This is an upright side wall of a square vacuum chamber for oxygen and CF4 plasma. It stands between the floor and the roof, whose inner faces are 375 mm apart, and between a rear wall and a front flange, 743 mm apart. All four neighbours are of 6061 aluminium, and the joints must be vacuum-tight and permanent. The atmosphere presses on the whole outer face with 0.1 MPa while the wall is at up to 80 °C. Outward from its inner face there is 40 mm of room. The yearly need is 80.

The load is 0.1 × 375 × 743 = 28 kN, spread over a flat plate that spans 375 mm. I use 6061, like the neighbours, so that it can be TIG-welded to them. Bare aluminium also stands up to this plasma.

The welds may not hold the edges stiffly, so I count them as hinges: 0.75 × 0.1 × (375/t)². At 15 mm that gives 47 MPa; at 12 mm it gives 73 MPa. This peak lies in the middle of the plate, far from the welds, where 6061-T6 still yields at about 240 MPa. If the welds do hold the edges stiffly, the softened metal beside them, which yields at about 105 MPa, carries 0.5 × 0.1 × (375/t)²: 31 MPa at 15 mm, 49 MPa at 12 mm. So 12 mm would be strong enough too, but with hinged edges it would bow inward by 2.3 mm, against 1.2 mm at 15 mm. I take the stiffer plate: 375 × 743 × 15 mm, which weighs 11 kg.

The vacuum-tight weld runs along the inside, where it leaves no crevice to trap gas. For the strengthening stitches outside, all four edges of the outer face are milled with a 4 mm bevel. The inner edges stay square, to locate the plate against its neighbours.

CAD program (build123d, mm):

```python
"""Chamber side, lying on its inner face: x runs up the wall, y along the chamber, z outward."""

from functools import cache
from build123d import *

BORE = 375
DEPTH = 762
PLATE = 15
MOUTH_T = 19
SHELL_L = DEPTH - MOUTH_T
WELD_BEVEL = 4
UP = (Align.CENTER, Align.CENTER, Align.MIN)


def shell_plate(width, *ways):
    """A wall of the chamber. The edges of its outer face that run along these ways are bevelled for the welds."""
    with BuildPart() as plate:
        Box(width, SHELL_L, PLATE, align=UP)
        chamfer([edge for way in ways for edge in plate.edges().group_by(Axis.Z)[-1].filter_by(way)], WELD_BEVEL)
    return plate.part


@cache
def make_chamber_side():
    return shell_plate(BORE, Axis.X, Axis.Y)


result = make_chamber_side()
```
